A robot's welding torch hangs beside a collision sensor. This part joins the sensor to the torch's clamp. After a torch change the wire tip must return to its place. Datum: centre of the sensor's front face; x toward the torch, z forward, y across.

- Sensor face: M6 threads at x −10 and 14; 6 mm dowels at x 2 and 26, 8 mm proud; all at y 0.
- The sensor's front 16 mm, 76 mm across with a 5 mm edge radius, moves with this part. Behind it the body, up to 82 mm across, needs 3 mm of air.
- Clamp: bolts against a flat face at y 10, between z −58 and −24. M8 threads at (x 66, z −50) and (53, −32); 6 mm dowel holes at (53, −50) and (66, −32), to be matched within 0.02 mm.
- Torch axis: x 110, parallel to z. Round it, clamp and grip are 60 mm across; a fillet ends the clamp's flat face at x 73.7. Torch and clamp weigh about 1.4 kg.
- Spatter; 300 a year.

The torch is light, so position matters more than strength. A bolted-up bracket would add joints that can shift, so the holder is one piece of 20 mm 6061-T6 plate, milled to an angled outline.

Its foot stands on the sensor. A leg 27 mm wide reaches back beside the sensor to the clamp, which keeps the torch close to the wrist. The leg's inner edge lies about 4 mm outside the sensor's 41 mm radius.

On the sensor, one dowel sits in a reamed hole and the other in a slot 3 mm longer than its width. The pair fixes position and angle, and the spacing of the dowels needs no tight tolerance.

At the clamp both dowels have round holes, set diagonally between the two M8 screws and 22 mm apart. Holes that must match within 0.02 mm are spotted, drilled and reamed in one set-up.

The M6 screws pass through 44 mm of metal from the front, where a key reaches them. Tumbling finishes the part.

CAD program (CadQuery, mm):

```python
"""Torch holder. The axes are the brief's, but z = 0 lies 68 mm behind the sensor's front face, which is at z = SENSOR_END."""

import cadquery as cq

LEAD_IN = 0.5
SLOT_TRAVEL = {4: 1, 6: 3, 8: 4}  # by the size of the dowel
CLEAR = {3: 3.4, 4: 4.5, 5: 5.5, 6: 6.6, 8: 9, 10: 11}
SENSOR_END = 68
HOLDER_THICK, HOLDER_END = 20, 112
HOLDER_OUTLINE = [(-24, SENSOR_END, 2), (44, SENSOR_END, 9), (46, 10, 4), (73, 10, 4), (73, 80, 12), (36, HOLDER_END, 12), (-24, HOLDER_END, 8)]  # (x, z, corner radius)
HOLDER_SCREWS, HOLDER_DOWELS, TORCH_DOWEL = (-10, 14), (2, 26), (6, 16)
CLAMP_TOP = 10
CLAMP_SCREWS, CLAMP_DOWELS = ([(x, CLAMP_TOP + z) for x, z in zip(across, (8, 26))] for across in ((66, 53), (53, 66)))

dowel, dowel_length = TORCH_DOWEL
foot_depth = dowel_length / 2 + 1
slot_x, pin_x = HOLDER_DOWELS

holder = (
    cq.Workplane("XZ")
    .polyline([(x, z) for x, z, _ in HOLDER_OUTLINE])
    .close()
    .extrude(HOLDER_THICK / 2, both=True)
)
for x, z, radius in HOLDER_OUTLINE:
    holder = holder.edges(cq.selectors.NearestToPointSelector((x, 0, z))).fillet(radius)

# Slot for a dowel: longer than the dowel by SLOT_TRAVEL, with a lead-in at the mouth
foot = cq.Workplane("XY", origin=(0, 0, SENSOR_END))
travel, wide = SLOT_TRAVEL[dowel], dowel + 2 * LEAD_IN
holder = holder.cut(foot.center(slot_x, 0).slot2D(dowel + travel, dowel).extrude(foot_depth))
holder = holder.cut(foot.center(slot_x, 0).slot2D(wide + travel, wide).extrude(2 * LEAD_IN, taper=45))

# Screw holes to the sensor and to the clamp
holder = holder.cut(
    foot.pushPoints([(x, 0) for x in HOLDER_SCREWS]).circle(CLEAR[6] / 2).extrude(HOLDER_END - SENSOR_END)
)
holder = holder.cut(
    cq.Workplane("XZ").pushPoints(CLAMP_SCREWS).circle(CLEAR[8] / 2).extrude(HOLDER_THICK / 2, both=True)
)

# Reamed dowel holes in the foot and in the side
holder = holder.cut(foot.center(pin_x, 0).circle(dowel / 2).extrude(foot_depth))
holder = holder.cut(
    cq.Workplane("XZ", origin=(0, HOLDER_THICK / 2, 0))
    .pushPoints(CLAMP_DOWELS)
    .circle(dowel / 2)
    .extrude(dowel_length / 2)
)

result = holder
```
